Where a robot's cable conduit leaves the base, this part holds the conduit's fitting and takes the pull and twist of the cables, so that none reaches the plugs. Taking the base's top as zero, it enters a 32 mm bore through a 30 mm thick roof, with four M4 threads around it on a 47 mm circle. The conduit's fitting screws in from above with M32 × 1.5, 10 mm deep. The cables form a 19 mm bundle in a rubber sleeve of 22 mm, which a 4.8 mm wide nylon tie is to grip inside the base. Coolant splashes the outside. The arm's motion flexes the conduit all day; allow for a pull of 100 N. Yearly number: 500.

Everything here is round about one axis except the cable grip, so I turn it from aluminium 6061 and mill the rest.

Below the flange a 27 mm tail with a 22 mm bore runs down 40 mm, 10 mm past the roof. The front half of its last 8.5 mm is cut away. There the tie lies in a 5.2 mm groove at the back and presses the sleeve into the remaining half shell; a closed tube would keep the tie off the cables. By estimate this holds 150 N, to be tested. The half shell's upright edges and the upper mouth of the 22 mm bore are rounded by 0.5 mm: left sharp, the former would cut into the tight tie, which bends over them by about 30°, and the latter would chafe the sleeve, which flexes in the bore.

An O-ring in the spigot seals the bore. The flange is 58 mm across and 20 mm high, which gives 11.5 mm of thread for the fitting. The M4 heads sink 6 mm into it and seat at 14 mm, above the 54 mm waist.

CAD program (build123d, mm):

```python
"""Conduit flange."""

import math
from collections import namedtuple
from build123d import *

Round = namedtuple("Round", "start outer inner edge", defaults=(0.5,))


def ring_of(pcd, turns, centre=(0, 0)):
    return [(centre[0] + pcd / 2 * math.cos(math.radians(a)), centre[1] + pcd / 2 * math.sin(math.radians(a))) for a in turns]


def spaced(count, first=0):
    return [first + 360 * k / count for k in range(count)]


FIT = 0.03
CLEAR = {3: 3.4, 4: 4.5, 5: 5.5, 8: 9}
POCKET_D = {3: 6.2, 4: 7.6}
GROOVE_W = 2.1
GROOVE_DEEP = 1.2


def groove(d, at, play=FIT):
    """The rows of an O-ring groove that starts at a height on a spigot."""
    return [(d - play, at), (d - 2 * GROOVE_DEEP, at + GROOVE_W)]


CONDUIT_BORE = 32
CONDUIT_BOLTS = ring_of(47, spaced(4, 45))
CUFF_THREAD = (32, 1.5)
FOOT_D, FOOT_BOSS_H, FOOT_SCREW_Z, FOOT_WAIST = 58, 20, 14, (54, 8, 12)  # waist: diameter, from, to
WRAP_D = 22
TAIL_D, TAIL_LIP, TAIL_CUT, TIE_SEAT, TIE_GROOVE = 27, 1.5, 8.5, 25.6, 5.2
TAIL_ROUND = 0.5  # on the edges that the tie bends over and the sleeve bears on
FOOT_END = -40
FOOT_SPIGOT = -7
FOOT_GROOVE = -5


def tail(start, to):
    """The rows of a tail, with the tie's groove behind a lip."""
    return [(TAIL_D, start + TAIL_LIP), (TIE_SEAT, start + TAIL_LIP + TIE_GROOVE), (TAIL_D, to)]


CONDUIT_FOOT = Round(FOOT_END, [*tail(FOOT_END, FOOT_SPIGOT), *groove(CONDUIT_BORE, FOOT_GROOVE), (CONDUIT_BORE - FIT, 0), (FOOT_D, FOOT_WAIST[1]), FOOT_WAIST[::2], (FOOT_D, FOOT_BOSS_H)],
                     [(WRAP_D, FOOT_BOSS_H - 15), (CUFF_THREAD[0] + 0.5, FOOT_BOSS_H - 11.5), (CUFF_THREAD[0], FOOT_BOSS_H)], 0.8)
UP = (Align.CENTER, Align.CENTER, Align.MIN)
DOWN = (Align.CENTER, Align.CENTER, Align.MAX)


def corners(start, rows):
    points = []
    for d, to in rows:
        first, last = d if isinstance(d, tuple) else (d, d)
        points += [p for p in ((first / 2, start), (last / 2, to)) if not points or math.dist(p, points[-1]) > 1e-6]
        start = to
    return points


def outline(piece):
    """A turned piece's half section as (radius, height): up the outside, down the inside. Edges are chamfered, but for those beside a groove, however wide."""
    end = piece.outer[-1][1]
    loop = corners(piece.start, piece.outer) + corners(piece.start, piece.inner or [(0, end)])[::-1]
    at = lambda k: Vector(*loop[k % len(loop)])
    turn = lambda k: (at(k) - at(k - 1)).normalized().cross((at(k + 1) - at(k)).normalized()).Z
    points = []
    for k, (r, z) in enumerate(loop):
        back, on = at(k - 1) - at(k), at(k + 1) - at(k)
        at_groove = any(turn(k + s) < 0 and turn(k + 2 * s) < 0 for s in (-1, 1))
        size = min(piece.edge, 0.35 * back.length, 0.35 * on.length)
        if r and turn(k) > 0.9 and not at_groove and size > 0.15:
            points += [(p.X, p.Y) for p in (at(k) + back.normalized() * round(size, 1), at(k) + on.normalized() * round(size, 1))]
        else:
            points.append((r, z))
    return points


def section(piece):
    with BuildSketch(Plane.XZ) as half:
        Polygon(*(outline(piece) if isinstance(piece, Round) else piece), align=None)
    return half.sketch


def holes(spots, z, d, deep, way=-1):
    """Holes from a face at height z; way is -1 from above and 1 from below."""
    with Locations(*[(x, y, z) for x, y in spots]):
        Cylinder(d / 2, deep, align=DOWN if way < 0 else UP, mode=Mode.SUBTRACT)


def open_tail(end):
    """Cuts away the front half of a tail, where the tie bears on the harness, and rounds the half shell's upright edges."""
    low = end
    for d, to in tail(end, end + TAIL_CUT):
        wall = (d - WRAP_D) / 2 + 0.02  # a hair into the bore, so that the rounding runs out there without a step
        with BuildSketch(Plane.XY.offset(low)) as front:
            with Locations((TAIL_ROUND - TAIL_D / 2, 0)):
                Rectangle(TAIL_D, 2 * TAIL_D)
            with Locations(*[(2 * TAIL_ROUND, s * (d - wall) / 2) for s in (-1, 1)]):
                RectangleRounded(4 * TAIL_ROUND, wall, TAIL_ROUND, mode=Mode.SUBTRACT)  # the shell's two ends stay
        extrude(front.sketch, to - low, mode=Mode.SUBTRACT)
        low = to


with BuildPart() as flange:
    revolve(section(CONDUIT_FOOT), Axis.Z)
    # The upper mouth of the sleeve's bore
    fillet([e for e in flange.edges().filter_by(GeomType.CIRCLE) if abs(e.center().Z - CONDUIT_FOOT.inner[0][1]) < 0.01 and e.radius < CUFF_THREAD[0] / 2], TAIL_ROUND)
    holes(CONDUIT_BOLTS, FOOT_BOSS_H, CLEAR[4], FOOT_BOSS_H)
    holes(CONDUIT_BOLTS, FOOT_BOSS_H, POCKET_D[4], FOOT_BOSS_H - FOOT_SCREW_Z)
    open_tail(FOOT_END)

result = flange.part
```
